Design the sliding shutter that keeps flash light inside a chamber. Heights count from the lower edge of the wall's opening, which is 1,200 wide and 80 high; depths count from the wall's outer face.

- Guides: grooves 4.6 wide from depth 2.7, their mouths 616 and floors 626 from the centre, running from height -23 to 227.
- Pile strips 12 wide, at heights -8 and 92.
- Air cylinder above: axis at depth 35, rod thread M10 x 1.25 between heights 107 and 129 when shut, stroke 100.
- A 12 mm inductive switch at height -30 on the centre line, its face at depth 2.2, must see the shut position.
- Above height 212 only 65 of depth is free.
- Trays pass up to height 31.

The air closes with 39 N, and total closing force must stay under 75 N. Surroundings reach 80 C. Four a year.

Weight is the first limit: 75 - 39 leaves 36 N for everything that moves. A plate of 4 mm aluminium 5052 weighs about 23 N. The same plate in steel would weigh about 69 N and fail.

It is laser-cut and folded once. The plate is 1,250 mm wide, so each end runs 9 mm deep in its groove with 1 mm spare. It reaches from height -15 to 120 and covers both pile strips. Lifted by 100, its edge stands 5 mm above the opening.

The top folds outward as a flange, 1,200 mm wide and reaching to depth 55. It stiffens the long plate, passes within the 65 mm, and takes the rod in an 11 mm hole at depth 35. A tab 40 mm wide hangs down to height -36 and covers the switch's whole face when shut. Lifted, it still clears the trays by 33 mm.

The part in CadQuery (millimetres):

```python
"""Gate.

X points out from the wall and Z up. The origin is on the centre line at depth 3 and height 120, the top of the shut gate.
GATE_BOTTOM and GATE_TOP count from the floor, which lies 1000 below the opening's lower edge.
"""

import cadquery as cq

CLEARANCE = {3: 3.4, 4: 4.5, 4.2: 4.8, 5: 5.5, 6: 6.6, 8: 9, 10: 11, 12: 13.5}  # ISO 273, medium
BEND_R = {1.5: 1.5, 2: 2.5, 3: 4, 4: 5, 6: 8}  # inside radius for each sheet thickness
GATE_T = 4
GATE_W = 1250
GATE_BOTTOM = 985
GATE_TOP = 1120
GATE_GAP = 3
GATE_FLANGE = 52
GATE_FLANGE_W = 1200
CYL_ROD = 10
CYL_OFF = 35
GATE_TAB = (40, 21)

t, height = GATE_T, GATE_TOP - GATE_BOTTOM
gate = (
    cq.Workplane("XZ")
    .polyline([(0, -height), (0, 0), (GATE_FLANGE, 0), (GATE_FLANGE, -t), (t, -t), (t, -height)])
    .close()
    .extrude(GATE_FLANGE_W / 2, both=True)
    .edges(cq.selectors.NearestToPointSelector((t, 0, -t)))
    .fillet(BEND_R[t])
    .edges(cq.selectors.NearestToPointSelector((0, 0, 0)))
    .fillet(BEND_R[t] + t)
)

# the ends run in the guides
plate_h = height - 5 * t
plate = (
    cq.Workplane("YZ", origin=(0, 0, plate_h / 2 - height))
    .rect(GATE_W, plate_h)
    .extrude(t)
    .edges("|X")
    .fillet(3)
)
tab = (
    cq.Workplane("YZ", origin=(0, 0, -height))
    .rect(GATE_TAB[0], 2 * GATE_TAB[1])
    .extrude(t)
    .edges("|X")
    .fillet(3)
)

result = (
    gate.union(plate.union(tab))
    .faces(">Z")
    .workplane(origin=(CYL_OFF - GATE_GAP, 0, 0))
    .hole(CLEARANCE[CYL_ROD], t)
)
```
